This is the lower half of a pick robot's platform. It hangs from two rod pairs and carries the tool's spindle housing. Datum: tool axis, z = 0 at the rods' ball centres.

- Two joint bars, 125 mm out, at 0 and 90 degrees. Their flat undersides are at z = -12. Each has four M5 threads, 14 mm apart radially and 24 mm across, and two 4 mm dowels at radii 118 and 132 mm.
- Spindle housing: 72 mm foot at z = -56, with a 40 mm spigot 12 mm long below it. Four M5 threads on a 60 mm circle, from 45 degrees; one 4 mm dowel at radius 30, at 180 degrees.
- A tool flange, 63 mm across, turns below with its top at z = -72.
- Two upright hose elbows on the housing, 12.8 mm across, stand 48 mm out at 10 and 100 degrees and reach down to z = -51.4.
- Each bar pulls up with 1.5 kN at peak.

Moves at 5 g. 60 a year.

At 60 a year a pattern or die would not pay, so I mill the plate from solid 6061-T6. A 5.5 kg blank leaves about 0.7 kg.

The housing's foot sits 44 mm below the bars, so two arms slope down into a central dish, like a boat. The dish is 76 mm across and 12 mm thick, as long as the spigot it centres. The arms are 56 mm wide and 20 mm thick under the bars.

The weakest place is where an arm leaves the housing's foot, 36 mm from the axis: 1.5 kN × 89 mm on 56 × 12 mm gives about 100 MPa. Blends of 20 mm ease the bends.

All screws enter from below in counterbores. The housing's screws need them, because the tool flange turns only 4 mm under the dish. At each bar one dowel finds a hole and the other a radial slot, and the housing's dowel finds a slot too, so small spacing errors cannot jam the parts.

The part in CadQuery (millimetres):

```python
"""Lower plate."""

import math
import cadquery as cq

PLATFORM_R = 125
LEAD_IN = 0.5
CLEAR = {3: 3.4, 4: 4.5, 5: 5.5, 6: 6.6, 8: 9, 12: 13.5, 16: 17.5}
COUNTERBORE = {3: (6, 4), 4: (8, 4.5), 5: (10, 5.5), 8: (14, 9), 12: (20, 13)}  # across, deep
BAR_T = 24
BAR_PATTERN = (14, 24)  # four screws, across and along the bar, hold it by friction against the couple of its two rods
BAR_DOWEL, PLATE_DOWEL = 7, 4  # the dowels' half spacing and size
PLATE_SLOT_L, PLATE_SLOT_DEEP = 6, 7  # one dowel of each bar, and the housing's spigot, finds a hole; the other dowel finds a slot in line with it
LOWER_HALF, LOWER_W, DISH_D, DISH_FILLET = 152, 56, 76, 20
DISH_Z, DISH_T, LOWER_END_Z, LOWER_BLEND = -56, 12, -32, 20
LOWER_TOP_SLOPE, LOWER_UNDER_SLOPE = (50, 104), (54, 106)  # where each slope starts and ends
DRUM_PILOT = 40
DRUM_PCD = 60


def polar(r, angle):
    return r * math.cos(math.radians(angle)), r * math.sin(math.radians(angle))


def circle_of(pcd, count, start=0):
    return [polar(pcd / 2, start + 360 * k / count) for k in range(count)]


def turned(points, *angles):
    return [polar(math.hypot(x, y), math.degrees(math.atan2(y, x)) + angle) for angle in angles for x, y in points]


def corners_of(length, width):
    return [(x * length / 2, y * width / 2) for x in (-1, 1) for y in (-1, 1)]


def screw_holes(points, z, d, through):
    """What counterbored screw holes take away, up from an underside at z."""
    across, deep = COUNTERBORE[d]
    under = cq.Workplane("XY", origin=(0, 0, z)).pushPoints(points)
    heads = under.circle(across / 2).extrude(deep)
    shanks = under.circle(CLEAR[d] / 2).extrude(through)
    return heads.union(shanks)


def dowel_slot(at, hole, z):
    """The slot for a pair's second dowel, down from z; it points at the first one's hole."""
    angle = math.degrees(math.atan2(at[1] - hole[1], at[0] - hole[0]))
    return (
        cq.Workplane("XY", origin=(0, 0, z))
        .pushPoints([at])
        .slot2D(PLATE_SLOT_L, PLATE_DOWEL, angle)
        .extrude(-PLATE_SLOT_DEEP)
    )


BAR_SCREWS = [(PLATFORM_R + x, z) for x, z in corners_of(*BAR_PATTERN)]
BAR_DOWELS = [(PLATFORM_R + s * BAR_DOWEL, 0) for s in (-1, 1)]

LOWER_ARMS = (0, 90)
LOWER_SCREWS, LOWER_DOWELS = turned(BAR_SCREWS, *LOWER_ARMS), turned(BAR_DOWELS, *LOWER_ARMS)
DISH_SCREWS, DISH_DOWEL = circle_of(DRUM_PCD, 4, 45), (-DRUM_PCD / 2, 0)
LOWER_TOP_Z, LOWER_BOTTOM_Z = -BAR_T / 2, DISH_Z - DISH_T


def lower_outline():
    reach = LOWER_HALF - LOWER_W / 2
    shape = cq.Workplane("XY").circle(DISH_D / 2).extrude(2 * DISH_D, both=True)
    for angle in LOWER_ARMS:
        arm = (
            cq.Workplane("XY")
            .pushPoints([polar(reach / 2, angle)])
            .slot2D(reach + LOWER_W, LOWER_W, angle)
            .extrude(2 * DISH_D, both=True)
        )
        shape = shape.union(arm)
    inner = cq.selectors.BoxSelector((-DISH_D / 2, -DISH_D / 2, -1), (DISH_D / 2, DISH_D / 2, 1))
    return shape.edges("|Z").edges(inner).fillet(DISH_FILLET)


def lower_side():
    """Half of the lower plate's section through an arm: a boat with the spindle housing in its middle."""
    (t0, t1), (u0, u1), end = LOWER_TOP_SLOPE, LOWER_UNDER_SLOPE, LOWER_HALF + LOWER_BLEND
    corners = [
        (0, LOWER_BOTTOM_Z),
        (u0, LOWER_BOTTOM_Z),
        (u1, LOWER_END_Z),
        (end, LOWER_END_Z),
        (end, LOWER_TOP_Z),
        (t1, LOWER_TOP_Z),
        (t0, DISH_Z),
        (0, DISH_Z),
        (0, LOWER_BOTTOM_Z),
    ]
    bends = cq.selectors.BoxSelector((1, LOWER_BOTTOM_Z - 1, -1), (LOWER_HALF, 0, 1))
    return cq.Sketch().polygon(corners).vertices(bends).fillet(LOWER_BLEND).reset()


boat = (
    cq.Workplane("XZ")
    .placeSketch(lower_side())
    .revolve(360, (0, 0, 0), (0, 1, 0))
    .rotate((0, 0, 0), (0, 0, 1), 225)
)

plate = (
    lower_outline()
    .intersect(boat)
    .pushPoints([(0, 0)])
    .hole(DRUM_PILOT)
    .edges("%CIRCLE")
    .edges(cq.selectors.BoxSelector((-1, -1, DISH_Z - 1), (1, 1, DISH_Z + 1)))
    .chamfer(LEAD_IN)
    .cut(screw_holes(DISH_SCREWS, LOWER_BOTTOM_Z, 5, DISH_T))
    .cut(screw_holes(LOWER_SCREWS, LOWER_END_Z, 5, LOWER_TOP_Z - LOWER_END_Z))
    .pushPoints(LOWER_DOWELS[1::2])
    .hole(PLATE_DOWEL)
)

# Each bar's inner dowel finds a slot.
for at, hole in zip(LOWER_DOWELS[0::2], LOWER_DOWELS[1::2]):
    plate = plate.cut(dowel_slot(at, hole, LOWER_TOP_Z))
plate = plate.cut(dowel_slot(DISH_DOWEL, (0, 0), DISH_Z))

result = plate
```
